A push handle is held on a frame post by an M8 bolt that passes right across the post. The post is square steel tube, 25 mm outside and 19 inside, and the bolt would squeeze its walls together. Find a way to carry the clamping force from one outer face to the other.

The bolt's head is 13 mm in diameter and bears on one side, the handle's 20 mm end on the other. Tightened fully, the bolt pulls with about 12 kN. The post can be drilled to suit, and it is welded and powder coated with its frame before the handle goes on. Indoor use, some splashing. We need 400 a year, two for each machine.

A plain sleeve across the post carries the force past the thin walls. It is sawn from S235 tube, which welds to the post, and is exactly as long as the post is wide: 25 mm.

The bore is 9 mm, the normal clearance for M8. The outside is 14 mm with a 2.5 mm wall, so the 13 mm bolt head lies wholly on it and it still passes inside the 19 mm hollow with room to spare.

The tightest spot is under the bolt's head, on the ring between 9 and 13 mm: 69 mm². There 12 kN gives 174 MPa, below the yield of 235. The sleeve's full section of 90 mm² sees 133 MPa.

It is welded in at both faces, and the welds are dressed flush so that head and handle sit flat.

The part in build123d (millimetres):

```python
"""Handle sleeve. It keeps the handle's bolt from crushing the post; its welds are dressed flush."""

from build123d import *

CUT = Mode.SUBTRACT
UP = (Align.CENTER, Align.CENTER, Align.MIN)
TUBE = 25
SLEEVE_D = 14


def rod(d, low, high, places=(Location(),), mode=Mode.ADD):
    """A cylinder between two heights, at each place."""
    with Locations(*[place * Pos(0, 0, min(low, high)) for place in places]):
        Cylinder(d / 2, abs(high - low), align=UP, mode=mode)


def bore(d, low, high, places=(Location(),)):
    rod(d, low, high, places, CUT)


with BuildPart() as sleeve:
    rod(SLEEVE_D, -TUBE, 0)
    bore(SLEEVE_D - 5, -TUBE, 0)

result = sleeve.part
```
